- Needed: the soft end stop inside each steering spring of a mountainboard axle. It damps the lean and ends it without a knock.
- Datum: the lower seat. The upper seat is 45 mm above it at rest.
- At full lean of 20° the seats close to 30 mm, and the upper one tilts by 20° and shifts sideways by 7 mm.
- The first 3 mm of travel should be free at the softest setting. To preload the spring, the upper seat can be screwed down by up to 3 mm, until this play is gone; full lean then closes the seats to 27 mm.
- From each seat a nose points inward, 7.5 mm long: 10.6 mm across at its foot, still 10.4 mm across 3 mm further in, then narrowing to 6 mm. The damper must hold on to it when the other seat lifts away.
- Surrounding spring: 22 mm inside. The damper must not jam in it.
- Water, grit, summer heat and frost. 400 a year.

With 3 mm free, the length is 42 mm, and full lean squeezes it by (42 − 30.1) / 42 = 28 %. Urethane takes that again and again; 85 Shore A is chosen so that the force climbs steeply toward the end. With the upper seat screwed down by 3 mm, full lean squeezes it by (42 − 27.1) / 42 = 35 %. Both figures are for its middle: the tilt brings the seats 8.25 × sin 20° = 2.8 mm closer at one edge, which is squeezed by 35 % at the softest setting and by 42 % with the seat screwed down. How long it lasts at that is still to be tested.

Squeezed rubber keeps its volume, so it must have room to swell. The barrel is 16.5 mm across at the ends and 17.5 mm at the belly. The belly is estimated to swell to about 20.7 mm, inside the spring's 22 mm; this is still to be tested. With the upper seat screwed down by 3 mm, the same estimate gives 17.5 × √(42 / 27.1) = 21.8 mm, which leaves only 0.1 mm all round. That is less than the spring's own tolerance, and the tilt makes one side swell more, so as drawn the damper can jam at that setting. Before the mould is cut, the belly must come down to 16.6 mm (`DAMPER_D`), which then swells to about 20.7 mm; test it at both settings.

The bore is 10.3 mm at the ends, 3 % under the noses, so it grips them. It narrows to 9.6 mm at mid-length. That taper also lets two core pins, meeting at the waist, draw out of the mould. Chamfers of 0.6 mm at the mouths guide the noses in.

CAD program (CadQuery, mm):

```python
"""Damper. A hollow urethane barrel inside the spring."""

import cadquery as cq

ARM = 20
FLOOR_T = 5
FLOOR_TOP = FLOOR_T - ARM / 2
DECK_Z, DECK_T = 61, 6
CUP_T = 3
RETAINER_FILLET = 0.6
SPIGOT_TOP = 6
RETAINER_TOP = DECK_Z - DECK_T - CUP_T
PRELOAD_TRAVEL = 3
DAMPER_END_D, DAMPER_D = 16.5, 17.5
DAMPER_BORE, DAMPER_WAIST = 10.3, 9.6  # 3 % under the retainer's nose, which it grips
DAMPER_L = RETAINER_TOP - FLOOR_TOP - 2 * SPIGOT_TOP - PRELOAD_TRAVEL

damper = (
    cq.Workplane("XZ")
    .moveTo(DAMPER_END_D / 2, 0)
    .threePointArc((DAMPER_D / 2, DAMPER_L / 2), (DAMPER_END_D / 2, DAMPER_L))
    .lineTo(DAMPER_BORE / 2, DAMPER_L)
    .lineTo(DAMPER_WAIST / 2, DAMPER_L / 2)
    .lineTo(DAMPER_BORE / 2, 0)
    .close()
    .revolve(360, (0, 0), (0, 1))
    .edges("%CIRCLE")
    .edges(cq.selectors.RadiusNthSelector(1))  # the bore's two mouths
    .chamfer(RETAINER_FILLET)
)

result = damper
```
